This block joins a folding rotor arm to the drone's body wall. The arm folds down by 90°, and the block must stop it there.

Datum: the arm's axis, with u outward from the pivot's station and w downward.

- Wall: flat, at u −40. M4 threads behind it at w −9 and 18.3, each 7.5 mm to either side. Each screw runs in a flanged steel sleeve, 6 mm outside, through block and wall. A 21 mm hole at w 5 takes an 8 mm lead whose plugs need 16 mm; a silicone bush, pressed into the block's 16 mm hole afterward, seals round the lead. The seat must be watertight.
- Arm: an 8 mm pin at u 0, w 17, through a tongue 24.9 mm wide. Its root is 50.9 mm across at u 18.
- Lock: a sleeve, 56 mm outside, starts at u 19.5 and may draw in 3.5 mm. Its bore is 48.7 mm at u 39 and widens 3° a side toward the body. You supply the upper half of the nose it grips, round a 40 mm tube.

Full thrust is 147 N upward at u 428. Outdoors, wet; 4,000 a year.

At the wall the thrust makes 147 × 0.468 = 69 N m. Taken about the block's top edge, each lower screw sees about 660 N. Glass-filled nylon carries that in a deep section, and moulding gives fork, half nose and seat in one piece.

The block is a fork, moulded along the arm. Solid cheeks 14 mm thick would sink and warp, so each is waffled from outside, down to a 3 mm skin with ribs of about 2.5 mm. Only the lug round the pivot stays solid. Both lugs are reamed to 8 mm in one pass, so that the pin runs true.

The face ends at u 16, which leaves the sleeve its 3.5 mm of draw. A heel reaches down to w 41, and the hanging root comes to rest on it.

On the back, a spigot centres the block in the wall's hole. A groove 1.15 mm deep takes a 1.5 mm O-ring round all five holes, squeezed by 23%.

The model, in CadQuery:

```python
"""Centre hinge block. X is u, Y is w, so +Y points down, and Z runs along the pin."""

import math
import cadquery as cq

DRAFT = 0.6
TUBE_D = 40
TUBE_START = 22
ROOT_START = 18
HEEL_W = 41
BLOCK_BASE, BLOCK_FACE, BLOCK_HALF, BLOCK_FOLD_SIDE, FORK_FLOOR, FORK_BACK, FORK_HALF = -40, 16, 27, 26, -36, -14, 12.2
PIVOT_W = 17
PIVOT_D = 8
NOSE_END = 39
CONE_D = 48.7
CONE = 3
CENTRE_BOLTS = [(w, t) for w in (-9, 18.3) for t in (-7.5, 7.5)]
SLEEVE_HOLE = 6.2
SEAT_GROOVE = (2, 1.15)
SEAT_BEND = 5
CENTRE_SEAT_RING = (-14.4, 23.6, -22.4, 22.4)
PIVOT_CORE = PIVOT_D - 0.6
CENTRE_LEAD_W = 5
LEAD_HOLE = 16
SPIGOT_D = 20.75
SIDES = (1, -1)


def tan(degrees):
    return math.tan(math.radians(degrees))


def rect(width, height, r=0.0, by=0.0):
    """A centred rectangle with corner radius r, each side moved inward."""
    sketch = cq.Sketch().rect(width - 2 * by, height - 2 * by)
    return sketch.vertices().fillet(r - by).reset() if r else sketch


def prism(x0, x1, y0, y1, z0, z1, draft=DRAFT, r=0.0, on="YZ"):
    """A rectangle drawn at z0 and extruded to z1, narrowing by the draft (widening, if that is negative)."""
    width, height = abs(x1 - x0), abs(y1 - y0)
    end = rect(width, height, r, abs(z1 - z0) * tan(draft))
    return (
        cq.Workplane(on)
        .workplane(offset=z0)
        .center((x0 + x1) / 2, (y0 + y1) / 2)
        .placeSketch(rect(width, height, r), end.moved(cq.Location((0, 0, z1 - z0))))
        .loft(ruled=True)
    )


def cone(u):
    return CONE_D / 2 + (NOSE_END - u) * tan(CONE)


def cradle(u):
    return TUBE_D / 2 + 0.02 + (u - TUBE_START) * tan(DRAFT)


def seat_groove(ring):
    y0, y1, z0, z1 = ring
    width, depth = SEAT_GROOVE
    base = cq.Workplane("YZ", origin=(BLOCK_BASE, (y0 + y1) / 2, (z0 + z1) / 2))
    outer, inner = (
        base.placeSketch(rect(y1 - y0, z1 - z0, SEAT_BEND, -side * width / 2)).extrude(depth) for side in SIDES
    )
    return outer.cut(inner)


def hinge_fork(bolts, lead_w, fork_side):
    """The fork, the tapered half nose that cradles the tube, and the spigot."""
    fork = prism(-BLOCK_HALF, BLOCK_FOLD_SIDE, -BLOCK_HALF, BLOCK_HALF, BLOCK_BASE, BLOCK_FACE, r=4.5)
    fold_corner = (
        cq.Workplane("XY")
        .polyline([
            (BLOCK_FACE - 4.2, BLOCK_FOLD_SIDE + 1),
            (BLOCK_FACE + 1, BLOCK_FOLD_SIDE - 4.2),
            (BLOCK_FACE + 1, BLOCK_FOLD_SIDE + 1),
        ])
        .close()
        .extrude(30, both=True)
    )
    nose = (
        cq.Workplane("XY")
        .polyline([
            (BLOCK_FACE, cradle(BLOCK_FACE)),
            (BLOCK_FACE, cone(BLOCK_FACE)),
            (NOSE_END - 1, cone(NOSE_END - 1)),
            (NOSE_END, CONE_D / 2 - 1),
            (NOSE_END, cradle(NOSE_END)),
        ])
        .close()
        .revolve(360, (0, 0, 0), (1, 0, 0))
        .intersect(prism(-30, -0.02, -30, 30, BLOCK_FACE, NOSE_END))
    )
    spigot = cq.Solid.makeCone(
        SPIGOT_D / 2, SPIGOT_D / 2 - 3 * tan(3), 3, cq.Vector(BLOCK_BASE, lead_w, 0), cq.Vector(-1, 0, 0)
    )
    holes = (
        cq.Workplane("YZ", origin=(FORK_FLOOR, 0, 0))
        .pushPoints(bolts)
        .circle(SLEEVE_HOLE / 2)
        .pushPoints([(lead_w, 0)])
        .circle(LEAD_HOLE / 2)
        .extrude(-9)
    )
    return (
        fork.cut(fold_corner)
        .union(nose)
        .cut(prism(FORK_BACK, fork_side, -FORK_HALF, FORK_HALF, FORK_FLOOR, BLOCK_FACE, -DRAFT))
        .cut(prism(-22.8, FORK_BACK - 2.6, -FORK_HALF, FORK_HALF, BLOCK_BASE, BLOCK_FACE - 4))
        .union(cq.Workplane(obj=spigot))
        .cut(holes)
    )


WAFFLE_U, WAFFLE_W, WAFFLE_FLOOR = [(-37, -28.5), (-26, -17.5), (-15, -6.5), (-4, 4), (6.5, 12)], [(-23.5, -17), (-14.5, -8), (-5.5, 1), (3.5, 10.5), (13, 22.5)], 15.5
FOLD_STOP = PIVOT_W - cone(ROOT_START) - 0.1


def waffle(up):
    return cq.Workplane("XY").newObject([
        prism(*u, *w, up * WAFFLE_FLOOR, up * 28, -DRAFT, on="XY").val()
        for u in WAFFLE_U
        for w in WAFFLE_W
        if not (u[0] < 0 < u[1] and w[0] < PIVOT_W < w[1])
    ])


drilled = True

folded_root = cq.Solid.makeCone(
    cone(ROOT_START) + 0.02,
    cone(NOSE_END) + 0.02,
    NOSE_END - ROOT_START,
    cq.Vector(PIVOT_W, PIVOT_W + ROOT_START, 0),
    cq.Vector(0, 1, 0),
)
heel = prism(BLOCK_FOLD_SIDE - 2.5, HEEL_W, -FORK_HALF, FORK_HALF, BLOCK_BASE, -3, r=2).cut(cq.Workplane(obj=folded_root))

hinge = hinge_fork(CENTRE_BOLTS, CENTRE_LEAD_W, 23).union(heel)
for up in SIDES:
    hinge = hinge.cut(
        prism(BLOCK_FOLD_SIDE + 0.5, HEEL_W - 3.2, up * 1.5, up * (FORK_HALF - 3.2), BLOCK_BASE, FOLD_STOP - 4, r=1)
    )
hinge = hinge.cut(
    prism(20, PIVOT_W + ROOT_START + 0.3, -FORK_HALF - 0.3, FORK_HALF + 0.3, FOLD_STOP, BLOCK_FACE, -DRAFT)
)
hinge = hinge.cut(waffle(1)).cut(waffle(-1)).cut(seat_groove(CENTRE_SEAT_RING))

pivot = (
    cq.Workplane("XY", origin=(0, PIVOT_W, 0))
    .circle((PIVOT_D if drilled else PIVOT_CORE) / 2)
    .extrude(30, both=True)
)

result = hinge.cut(pivot)
```
